An eyepiece for a stereo microscope fits a 30 mm bore and is held there by a small side screw. Its barrel carries a focusing ring with an M30 x 1.5 thread, which moves 3 mm each way. Heights are from the mouth of the bore, with the ring at mid-travel: the thread lies at 5.7 to 11.2 mm, and a 35 mm skirt has its lower edge at 20 mm. A lens cell 27.2 mm across hangs from the ring, with an O-ring of 28 mm outside diameter at 3.2 mm below the mouth; its rubbing must hold the setting. The microscope forms its image 13 mm below the mouth, where the view is to be limited to 20 mm across. An M2 set screw will stop the ring at the top. The annual need is 4,000, two to an instrument.

Spigot, thread, O-ring bore and field stop must share one axis, so the barrel is turned from 6061 bar. Black anodising cuts reflections and resists wear.

The spigot is 29.95 mm across. Its lower end closes to a 20 mm opening with a lip 1 mm thick, whose middle lies 13 mm below the mouth, in the image. Above that the bore is 27.7 mm, which squeezes the 28 mm O-ring by 0.15 mm on each side. The spigot's wall there is still 1.1 mm.

Above the mouth the barrel widens to 42 mm, which makes the shoulder that sets its depth. The thread runs from 2.5 to 13.8 mm, enough for the ring's full travel. A recess 35.4 mm wide takes the skirt as the ring goes down, and its floor at 17 mm is the lower stop. The M2 screw at 15.2 mm meets the ring's thread when it has risen 3 mm.

The model, in OpenSCAD:

```openscad
// Eyepiece barrel.

$fn = 96;

FIT = 0.05;  // running clearance, taken off the shaft
EYEPIECE_BORE = 30;
BARREL_L = 20;
FIELD_STOP = -13;
DIOPTRE_TRAVEL = 3;
DIOPTRE_THREAD = [-14.3, -8.8];
DIOPTRE_NECK = 13.6;
DIOPTRE_STOP = BARREL_L + DIOPTRE_THREAD[1] + DIOPTRE_TRAVEL + 1;

spigot = (EYEPIECE_BORE - FIT) / 2;
top = BARREL_L;
step = BARREL_L - DIOPTRE_TRAVEL;
bore = DIOPTRE_NECK + 0.25;
eps = 0.01;

// Revolves an outline of [radius, z] about Z.
module turned(outline) {
    rotate_extrude() polygon(outline);
}

module barrel() {
    difference() {
        turned([  // its lower end is the 20 mm field stop
            [10, FIELD_STOP - 0.5], [spigot - 0.5, FIELD_STOP - 0.5], [spigot, FIELD_STOP], [spigot, 0],
            [20.6, 0], [21, 0.4], [21, step], [18.7, top], [17.7, top], [17.7, step],
            [15.2, step], [15.2, DIOPTRE_STOP - 1.4], [15, DIOPTRE_STOP - 1.4], [15, 2.5],
            [14.25, 2.5], [14.25, 1], [bore, 0.3], [bore, FIELD_STOP + 0.5], [10, FIELD_STOP + 0.5]
        ]);
        translate([0, 21 + eps, DIOPTRE_STOP])
            rotate([90, 0, 0])
                cylinder(h = 7 + eps, d = 2);
    }
}

barrel();
```
